This is the upper shell of a server power-supply cage for two plug-in modules. Origin: mouth x = 0 (rear negative), mid-plane y = 0, floor's underside z = 0.

- Floor: 1.2 mm sheet, 80 wide, with 4 mm holes at x -20, -110, -200 and y ±36.2
- Modules: 40 wide from y ±0.6 outward, tops at z 75.9; they need guiding above and must stop at x = -185
- Latch teeth: 0.8 thick, x -15 to -8.6, at y -25.2, -13, 16 and 28.2, reaching z 78.5 and free to spring downward; two share a 100 N outward pull
- Side brackets: 1.5 thick, against y ±42, with 4 mm holes at x -9, z 20.75 and 61.25
- Rear panel: ends at x = -225, threads at x = -220 (top y -32 and 24; sides z 11.5 and 66.5)
- Height limit z = 82; nothing may snag a module
- Air enters behind the modules
- 20,000 a year

The cover has to guide, stop and latch two modules, so I fold all of that from one sheet: 0.8 mm galvanised steel from a progressive die.

- Top and sides are one piece. Flanges 10 mm wide turn in over the floor.
- Threaded collars for floor and brackets point outward into the neighbours' 4 mm holes, which keeps the bays smooth.
- A guide folded from the top hangs to z = 70.5 between the modules. Its front 20 mm is ramped.
- Four windows, 3 x 7.5 mm, take the teeth with 0.6 mm of play in front. Each edge carries 50 N on 0.8 x 0.8 mm, or 78 MPa.
- The mouth turns up in a lip to z = 81.5, so the teeth ride in under a round bend.
- Two lanced stops overlap the modules' top edges by 1.3 mm.
- At the modules' rear edge and behind it, 120 slots of 9.5 x 2 mm admit air. The rows in the top are shorter where the stops need the metal.

The part in FreeCAD (millimetres):

```python
"""Cage cover."""

import FreeCAD as App
import Part
from FreeCAD import Vector

THIN = 0.8
PLATE = 1.2
RELIEF = 1.2
M3 = 3
SINK_D, SINK_HOLE, SINK_DEPTH = 5.1, 4, 0.55  # countersink for an undercut M3 head
EAR_COLLAR_H = 0.8
FLOOR_COLLAR_H = 0.5
CAGE_L, CAGE_W, CAGE_TOP = 225, 84, 77.5
RETURN_W = 10  # flanges that the floor is screwed to
LIP_TOP = 81.5
VENT_L, VENT_W, VENT_X, VENT_PITCH, VENT_STEP = 9.5, 2, -215, 4.3, 11.6
TOP_VENT_ROWS, SIDE_VENTS, SIDE_VENT_Z = (6, 6, 8, 6, 6, 8), (8, 5), 39
GUIDE_X, GUIDE_SLOT_Y, GUIDE_Z = (-161, -21), -7, 70.5
GUIDE_END_X, GUIDE_END_Y = -168, -12
WINDOW_X, WINDOW_W = (-15.5, -8), 3
STOP_X, STOP_Y, STOP_W, STOP_H = -185.5, (-25.5, 9.5), 9, 2.5
FLOOR_SCREW_X, FLOOR_SCREW_Y = (-20, -110, -200), 36.2
NOSE_L = 20
EAR_H = 82
EAR_SCREW_X, EAR_SCREW_PITCH = -9, 40.5
REAR_SCREW_X = -220
REAR_SCREW_Y = (-32, 24)
REAR_SCREW_Z = (11.5, 66.5)
MOD_H = 40
BAY_Y = (MOD_H + PLATE) / 2
LEAF_Z = 18.5
TOOTH_PITCH = 12.2
TOOTH_Z = [LEAF_Z + s * TOOTH_PITCH / 2 for s in (-1, 1)]


def outline(start, *steps):
    """Face bounded by lines to points and by quarter bends given as (centre, end)."""
    edges = []
    here = start
    for step in (*steps, start):
        if isinstance(step, tuple):
            centre, end = step
            radius = (end - centre).Length
            middle = centre + (here + end - centre * 2).normalize() * radius
            edges.append(Part.Arc(here, middle, end).toShape())
        else:
            end = step
            edges.append(Part.makeLine(here, end))
        here = end
    return Part.Face(Part.Wire(edges))


def rounded(box, axis, radius):
    """Box with its edges along the axis filleted."""
    edges = [e for e in box.Edges if e.tangentAt(e.FirstParameter).cross(axis).Length < 1e-6]
    return box.makeFillet(radius, edges)


def vent(depth):
    """Slot along Y, centred on the origin and extruded up."""
    r, h = VENT_W / 2, (VENT_L - VENT_W) / 2
    edges = [
        Part.makeLine(Vector(r, -h, 0), Vector(r, h, 0)),
        Part.Arc(Vector(r, h, 0), Vector(0, h + r, 0), Vector(-r, h, 0)).toShape(),
        Part.makeLine(Vector(-r, h, 0), Vector(-r, -h, 0)),
        Part.Arc(Vector(-r, -h, 0), Vector(0, -h - r, 0), Vector(r, -h, 0)).toShape(),
    ]
    return Part.Face(Part.Wire(edges)).extrude(Vector(0, 0, depth))


def countersinks(body, normal, points):
    tools = []
    for p in points:
        tools.append(Part.makeCone(SINK_D / 2, SINK_HOLE / 2, SINK_DEPTH, p, -normal))
        tools.append(Part.makeCylinder(SINK_HOLE / 2, THIN, p, -normal))
    return body.cut(tools)


def collars(body, normal, points, height):
    rings = [Part.makeCylinder((M3 + THIN) / 2, height, p, normal) for p in points]
    holes = [
        Part.makeCylinder(M3 / 2, height + THIN, p + normal * height, -normal) for p in points
    ]
    return body.fuse(rings).cut(holes)


inner, flat = CAGE_W / 2 - RETURN_W, CAGE_W / 2 - 2 * THIN
under = CAGE_TOP - THIN

# folded sheet, open at both ends and between the flanges
outside = Part.makeBox(CAGE_L, CAGE_W, CAGE_TOP - PLATE, Vector(-CAGE_L, -CAGE_W / 2, PLATE))
inside = Part.makeBox(
    CAGE_L,
    CAGE_W - 2 * THIN,
    CAGE_TOP - PLATE - 2 * THIN,
    Vector(-CAGE_L, -CAGE_W / 2 + THIN, PLATE + THIN),
)
cover = rounded(outside, Vector(1, 0, 0), 2 * THIN).cut(rounded(inside, Vector(1, 0, 0), THIN))
cover = cover.cut(
    Part.makeBox(CAGE_L + 2, 2 * inner, 2 * THIN, Vector(-CAGE_L - 1, -inner, PLATE - THIN / 2))
)

# openings in the top
top_vent = vent(THIN)
top_vents = [
    top_vent.translated(Vector(VENT_X + row * VENT_PITCH, (column - 2.5) * VENT_STEP, under))
    for column, rows in enumerate(TOP_VENT_ROWS)
    for row in range(rows)
]
cover = cover.cut(top_vents)
window = rounded(
    Part.makeBox(
        WINDOW_X[1] - WINDOW_X[0], WINDOW_W, THIN, Vector(WINDOW_X[0], -WINDOW_W / 2, under)
    ),
    Vector(0, 0, 1),
    0.4,
)
windows = [
    window.translated(Vector(0, bay + MOD_H / 2 - z, 0)) for bay in (-BAY_Y, BAY_Y) for z in TOOTH_Z
]
cover = cover.cut(windows)
guide_opening = outline(
    Vector(GUIDE_END_X, GUIDE_END_Y, under),
    Vector(GUIDE_X[0], GUIDE_END_Y, under),
    Vector(GUIDE_X[0], GUIDE_SLOT_Y, under),
    Vector(GUIDE_X[1] + RELIEF, GUIDE_SLOT_Y, under),
    Vector(GUIDE_X[1] + RELIEF, 1.8, under),
    Vector(GUIDE_END_X, 1.8, under),
).extrude(Vector(0, 0, THIN))
cover = cover.cut(guide_opening)
cover = cover.cut(Part.makeBox(2.2, 2 * flat, THIN, Vector(-2.2, -flat, under)))
cover = cover.cut(
    [
        Part.makeBox(STOP_H, STOP_W, THIN, Vector(STOP_X - STOP_H, y - STOP_W / 2, under))
        for y in STOP_Y
    ]
)

# vents
side_vent = vent(2 * CAGE_W).rotated(Vector(0, 0, 0), Vector(1, 0, 0), 90)
side_vents = [
    side_vent.translated(
        Vector(
            VENT_X + i * VENT_PITCH,
            CAGE_W,
            SIDE_VENT_Z + (j - (SIDE_VENTS[1] - 1) / 2) * VENT_STEP,
        )
    )
    for i in range(SIDE_VENTS[0])
    for j in range(SIDE_VENTS[1])
]
cover = cover.cut(side_vents)

# guide between the bays
x = GUIDE_X[0]
bend = Vector(x, 1.5 * THIN, CAGE_TOP - 2 * THIN)
guide = outline(
    Vector(x, 3, CAGE_TOP),
    Vector(x, 1.5 * THIN, CAGE_TOP),
    (bend, Vector(x, -THIN / 2, CAGE_TOP - 2 * THIN)),
    Vector(x, -THIN / 2, GUIDE_Z),
    Vector(x, THIN / 2, GUIDE_Z),
    Vector(x, THIN / 2, CAGE_TOP - 2 * THIN),
    (bend, Vector(x, 1.5 * THIN, CAGE_TOP - THIN)),
    Vector(x, 3, CAGE_TOP - THIN),
).extrude(Vector(GUIDE_X[1] - GUIDE_X[0], 0, 0))
nose = outline(
    Vector(GUIDE_X[1], -THIN, GUIDE_Z),
    Vector(GUIDE_X[1] - NOSE_L, -THIN, GUIDE_Z),
    Vector(GUIDE_X[1], -THIN, CAGE_TOP - 2 * THIN),
).extrude(Vector(0, 2 * THIN, 0))
cover = cover.fuse(guide.cut(nose))

# front lip
y = RELIEF - flat
bend = Vector(-2 * THIN, y, CAGE_TOP + THIN)
lip = outline(
    Vector(-4, y, CAGE_TOP - THIN),
    Vector(-2 * THIN, y, CAGE_TOP - THIN),
    (bend, Vector(0, y, CAGE_TOP + THIN)),
    Vector(0, y, LIP_TOP),
    Vector(-THIN, y, LIP_TOP),
    Vector(-THIN, y, CAGE_TOP + THIN),
    (bend, Vector(-2 * THIN, y, CAGE_TOP)),
    Vector(-4, y, CAGE_TOP),
).extrude(Vector(0, 2 * (flat - RELIEF), 0))
cover = cover.fuse(lip)

# stops for the modules
middle = CAGE_TOP - THIN / 2
y = -STOP_W / 2
bend = Vector(STOP_X + THIN, y, CAGE_TOP - 1.5 * THIN)
stop = outline(
    Vector(STOP_X - THIN / 2, y, middle),
    Vector(STOP_X - THIN / 2, y, middle - STOP_H),
    Vector(STOP_X + THIN / 2, y, middle - STOP_H),
    Vector(STOP_X + THIN / 2, y, CAGE_TOP - 1.5 * THIN),
    (bend, Vector(STOP_X + THIN, y, CAGE_TOP - THIN)),
    Vector(STOP_X + 1.5 * THIN, y, CAGE_TOP - THIN),
    Vector(STOP_X + 1.5 * THIN, y, middle),
).extrude(Vector(0, STOP_W, 0))
for y in STOP_Y:
    cover = cover.fuse(stop.translated(Vector(0, y, 0)))

# screw holes
cover = countersinks(
    cover, Vector(0, 0, 1), [Vector(REAR_SCREW_X, y, CAGE_TOP) for y in REAR_SCREW_Y]
)
for s in (-1, 1):
    side = Vector(0, s, 0)
    rear_screws = [Vector(REAR_SCREW_X, s * CAGE_W / 2, z) for z in REAR_SCREW_Z]
    cover = countersinks(cover, side, rear_screws)
    ear_screws = [
        Vector(EAR_SCREW_X, s * CAGE_W / 2, (EAR_H + k * EAR_SCREW_PITCH) / 2) for k in (-1, 1)
    ]
    cover = collars(cover, side, ear_screws, EAR_COLLAR_H)
floor_screws = [Vector(x, s * FLOOR_SCREW_Y, PLATE) for x in FLOOR_SCREW_X for s in (-1, 1)]
cover = collars(cover, Vector(0, 0, -1), floor_screws, FLOOR_COLLAR_H)

result = cover.removeSplitter()
Part.show(result)
```
